Behind a motor's rear bearing, this part presses a spring washer and carries the fixed half of a position sensor. The datum is the rear face of the bearing wall. The wall has a 32 H7 bore, with the bearing's face 5 mm down, and three M3 threads on a 44 mm circle. The washer, 31.6 x 24.8 mm, gives its 90 N when held at 2.1 mm. The sensor's stator is 35.98 mm across and 16 mm long, and its front must sit 2.5 mm behind the datum. A clamping groove in it starts 8.5 mm from that front; three clamps with M3 screws hold it there and must allow it to be turned. Its rotor runs inside with a 0.3 mm gap, behind a 16 mm spacer on the shaft. The surrounding cavity is 64 mm wide. The plan is 1,000 units a year.

The sensor's 0.3 mm gap rules here: its seat must be true to the bearing bore. I turn the part from 6061 bar and cut seat and spigot in one chucking, so they share an axis.

The spigot is 31.98 mm across, 0.02 mm under the bore, and 2.9 mm long. That leaves 2.1 mm for the washer. The 26 mm bore clears the spacer by 5 mm all round and leaves a rim for the washer to press on.

Behind it a 36 mm seat, 6.5 mm deep, takes the stator on a 2.5 mm floor. The stator's groove stays 2 mm clear of the rear face, where the clamps can reach it. The flange is 52 mm across and 9 mm thick. Six holes share the 44 mm circle: three clear for the wall screws and, between them, three tapped M3 for the clamps.

The part in FreeCAD (millimetres):

```python
"""Bearing cap."""

import math
import FreeCAD as App
import Part
from FreeCAD import Vector

CLEARANCE = {2.5: 2.9, 3: 3.4, 4: 4.5, 5: 5.5}
EDGE_BREAK = 0.3
REAR_OD, REAR_W = 32, 10  # 6201
REAR_BEARING_AT = 145
WAVE_H = 2.1
REAR_BEARING_END = REAR_BEARING_AT + REAR_W
WALL_END = 160
CAP_D, CAP_T, CAP_BORE, CAP_FLOOR = 52, 9, 26, 2.5
CENTRING_PLAY = 0.02  # of the cap in the bearing bore, and of the resolver in the cap and on the shaft
CAP_SPIGOT_L = WALL_END - REAR_BEARING_END - WAVE_H
CAP_SCREW_CIRCLE = 44
CAP_SCREW_ANGLE = 30
CLAMP_ANGLE = 90
RESOLVER_D = 36
CAP_SPIGOT_D = REAR_OD - CENTRING_PLAY


def polar(radius, angle):
    return radius * math.cos(math.radians(angle)), radius * math.sin(math.radians(angle))


def circle_of(diameter, count, first):
    return [polar(diameter / 2, first + k * 360 / count) for k in range(count)]


CAP_SCREWS = circle_of(CAP_SCREW_CIRCLE, 3, CAP_SCREW_ANGLE)
CLAMP_SCREWS = circle_of(CAP_SCREW_CIRCLE, 3, CLAMP_ANGLE)


def ring_edges(part, diameter, z):
    """The circular edges of that diameter about the piece's axis, at that height."""
    return [
        e for e in part.Edges
        if isinstance(e.Curve, Part.Circle)
        and abs(2 * e.Curve.Radius - diameter) < 1e-4
        and (e.Curve.Center - Vector(0, 0, z)).Length < 1e-4
    ]


def turned(steps):
    """A turned piece, from its (diameter, from, to) steps."""
    cylinders = [Part.makeCylinder(diameter / 2, end - start, Vector(0, 0, start)) for diameter, start, end in steps]
    return cylinders[0].multiFuse(cylinders[1:]).removeSplitter()


def hole(x, y, radius):
    return Part.makeCylinder(radius, CAP_T + 2, Vector(x, y, -1))


cap = turned([(CAP_SPIGOT_D, -CAP_SPIGOT_L, 0), (CAP_D, 0, CAP_T)])
cap = cap.cut(turned([(CAP_BORE, -CAP_SPIGOT_L, CAP_FLOOR), (RESOLVER_D, CAP_FLOOR, CAP_T)])).removeSplitter()
cap = cap.makeChamfer(EDGE_BREAK, ring_edges(cap, CAP_SPIGOT_D, -CAP_SPIGOT_L) + ring_edges(cap, CAP_D, CAP_T) + ring_edges(cap, RESOLVER_D, CAP_T))
for x, y in CAP_SCREWS:
    cap = cap.cut(hole(x, y, CLEARANCE[3] / 2))
for x, y in CLAMP_SCREWS:
    cap = cap.cut(hole(x, y, 3 / 2))  # M3

result = cap
Part.show(result)
```
